- Closes the underside of a robot's base, and holds the cable coils that lie on it.
- Datum: the base's vertical axis; x forward, y left.
- Base: round recess, 373 mm across and 9 mm deep from the floor. Its roof has eight M5 threads on a 352 mm circle, the first at 22.5°.
- The base stands flat on a steel floor plate, so nothing may reach below the recess.
- Three cable clamps on the upper side, each with two M5 screws 32 mm apart across its cable. Centres (−110, 10), (−95, 65), (−70, 118), with the cables turned 40°, 30° and 20° from x. The screws reach 5 mm below the clamps.
- The cables tug at the clamps as the robot turns by ±180°.
- Water that gets in must run out.
- Fitted from below, with the coils already clamped. 400 robots a year.

A flat disc is enough, laser-cut from S235 sheet and painted. It is 372 mm across, which leaves 0.5 mm all round in the recess.

Thickness is a balance. The clamp screws thread straight into the plate, and 5 mm of steel gives them six turns of M5, with no nuts underneath. The plate fills 5 of the recess's 9 mm. Button heads are 2.75 mm high, so they stay 1.25 mm off the floor.

Eight screws hold the rim, with their centres 10 mm from the edge. The clamps' threads are placed so that each clamp points into its coil, and the cable leaves it without a kink.

One 8 mm hole at x = 120 lets water through the plate, into the 4 mm gap under the disc. The rim round the recess stands on the floor plate all the way round, and by itself would keep the water there. So the base's designer is asked for a groove across the underside of that rim, 8 mm wide and 4 mm deep, from the recess to the outside at 45° from x, midway between two of the rim's screws. The gap is open from the hole to the groove, so the plate needs nothing more; but without the groove, the base doesn't drain. Steel also stands up to the tug of the cables better than a plastic cover, and weight matters little in a part that never moves.

The model, in FreeCAD:

```python
"""Bottom plate."""

import math
import FreeCAD as App
import Part
from FreeCAD import Vector


def polar(radius, angle, centre=(0, 0)):
    return centre[0] + radius * math.cos(math.radians(angle)), centre[1] + radius * math.sin(math.radians(angle))


def circle_of(diameter, count, start=0, centre=(0, 0)):
    return tuple(polar(diameter / 2, start + 360 * k / count, centre) for k in range(count))


CLEARANCE = {3: 3.4, 4: 4.5, 5: 5.5, 6: 6.6, 8: 9, 10: 11, 12: 13.5, 16: 18}
PLATE_D = 372
PLATE_Z = 9
PLATE_T = 5
BOLT_M = 5
PLATE_BOLTS = circle_of(352, 8, 22.5)
DRAIN_D, DRAIN_AT = 8, (120, 0)
CLAMP_PITCH = 32


def rods(diameter, start, end, places=((0, 0),)):
    return [Part.makeCylinder(diameter / 2, end - start, Vector(x, y, start)) for x, y in places]


PLATE_CLAMPS = ((-110, 10, 40), (-70, 118, 20), (-95, 65, 30))  # each points into its coil

plate = rods(PLATE_D, PLATE_Z - PLATE_T, PLATE_Z)[0]
holes = rods(CLEARANCE[BOLT_M], PLATE_Z - PLATE_T, PLATE_Z, PLATE_BOLTS)
holes += rods(DRAIN_D, 0, PLATE_Z, [DRAIN_AT])
for x, y, turn in PLATE_CLAMPS:
    # Threads at the major diameter
    holes += rods(BOLT_M, PLATE_Z - PLATE_T, PLATE_Z, circle_of(CLAMP_PITCH, 2, 90 + turn, (x, y)))

result = plate.cut(holes).removeSplitter()
Part.show(result)
```
